Design the sprung landing leg for a vertical take-off drone of 42 kg. It has two, one behind the other under the pod, each with a foot on both sides.

- It is bolted under two posts, 45 mm either side of the centreline, with an M6 screw in each. The posts end 140 mm above the ground.
- Each foot is a bought rubber buffer, 25 mm across and 10 mm high, with an M5 stud 6 mm long. It must stand flat.
- The feet should be at least 450 mm apart, so the aircraft doesn't tip on rough grass.
- A 2 g landing puts 206 N on each foot.
- It should give under load and spring back, with no joints to maintain.
- 120 a year.

One flat strip can be leg, spring and crossbar together, so there is nothing to pivot or wear. It is cut from 6 mm 7075 plate and bent twice on each side by 43°, which brings the ends level again for the feet. They stand 510 mm apart.

The worst section is at the M6 hole, 210 mm inboard of the foot. There 206 N gives 43 N m. With 50 mm of width less the 6.6 mm hole, the stress is 166 MPa against a yield near 500, so the strip springs back.

Bending falls toward the foot, so each leg tapers from 50 to 32 mm, which saves weight and spreads the flexing. The M5 threads are cut straight into the 6 mm plate and need no nuts.

The inside bend radius is 40 mm, nearly seven thicknesses. 7075-T6 cracks if bent tightly, so the first bends must be inspected.

The part in FreeCAD (millimetres):

```python
"""Landing bow. A flat spring, bent twice on each side and tapered along its legs."""

import math

import FreeCAD as App
import Part
from FreeCAD import Vector

CLEAR = {2: 2.4, 3: 3.4, 4: 4.5, 5: 5.5, 6: 6.6}  # ISO 273 medium
LEG_Y = 45
LEG_TOP = 140
BOW_T, BOW_R, BOW_ANGLE, BOW_FLAT, BOW_WIDTH, BOW_TOE_WIDTH, BOW_TOE = 6, 40, 43, 70, 50, 32, 34
FOOT_H = 10
OVER = 1  # excess of the bent strip and of the cutting tools

BOW_BEND = math.radians(BOW_ANGLE)
BOW_SLOPE = (LEG_TOP - BOW_T - FOOT_H - (2 * BOW_R + BOW_T) * (1 - math.cos(BOW_BEND))) / math.sin(BOW_BEND)  # length of the straight leg
BOW_TOE_Y = BOW_FLAT + (2 * BOW_R + BOW_T) * math.sin(BOW_BEND) + BOW_SLOPE * math.cos(BOW_BEND)
FOOT_Y = BOW_TOE_Y + BOW_TOE - BOW_TOE_WIDTH / 2


def bend(y, z, r):
    """Start, middle and end of a bend around (y, z); a negative radius puts it below the centre."""
    return [Vector(-BOW_WIDTH / 2 - OVER, y + r * math.sin(a), z + r * math.cos(a))
            for a in (0, BOW_BEND / 2, BOW_BEND)]


def skin(knee_r, ankle_r):
    """One side of the strip, from the middle of the bow to the toe."""
    k1, k2, k3 = bend(BOW_FLAT, LEG_TOP - BOW_T - BOW_R, knee_r)
    a3, a2, a1 = bend(BOW_TOE_Y, FOOT_H + BOW_T + BOW_R, -ankle_r)
    start = Vector(k1.x, 0, k1.z)
    end = Vector(a3.x, BOW_TOE_Y + BOW_TOE + OVER, a3.z)
    curves = [
        Part.LineSegment(start, k1),
        Part.Arc(k1, k2, k3),
        Part.LineSegment(k3, a1),
        Part.Arc(a1, a2, a3),
        Part.LineSegment(a3, end),
    ]
    return start, end, [c.toShape() for c in curves]


# half of the bow, bent from a strip
top_start, top_end, top = skin(BOW_R + BOW_T, BOW_R)
low_start, low_end, low = skin(BOW_R, BOW_R + BOW_T)
ends = [Part.makeLine(top_start, low_start), Part.makeLine(top_end, low_end)]
profile = Part.Wire(Part.sortEdges(top + low + ends)[0])
strip = Part.Face(profile).extrude(Vector(BOW_WIDTH + 2 * OVER, 0, 0))

# its outline from above
knee = BOW_FLAT + (BOW_R + BOW_T / 2) * math.sin(BOW_BEND)
ankle = knee + BOW_SLOPE * math.cos(BOW_BEND)
right = [(BOW_WIDTH / 2, 0), (BOW_WIDTH / 2, knee), (BOW_TOE_WIDTH / 2, ankle), (BOW_TOE_WIDTH / 2, BOW_TOE_Y + BOW_TOE)]
points = [Vector(x, y, 0) for x, y in right] + [Vector(-x, y, 0) for x, y in reversed(right)]
plan = Part.Face(Part.makePolygon(points + points[:1])).extrude(Vector(0, 0, LEG_TOP + OVER))
toe_corners = [e for e in plan.Edges if e.BoundBox.YMin > BOW_TOE_Y and e.BoundBox.ZLength > LEG_TOP / 2]
plan = plan.makeFillet(10, toe_corners)

half = strip.common(plan)
for y, d in ((LEG_Y, CLEAR[6]), (FOOT_Y, 5)):  # leg screw, M5 thread in the foot
    half = half.cut(Part.makeCylinder(d / 2, LEG_TOP + OVER, Vector(0, y, 0)))

bow = half.fuse(half.mirror(Vector(0, 0, 0), Vector(0, 1, 0))).removeSplitter()

result = bow
Part.show(result)
```
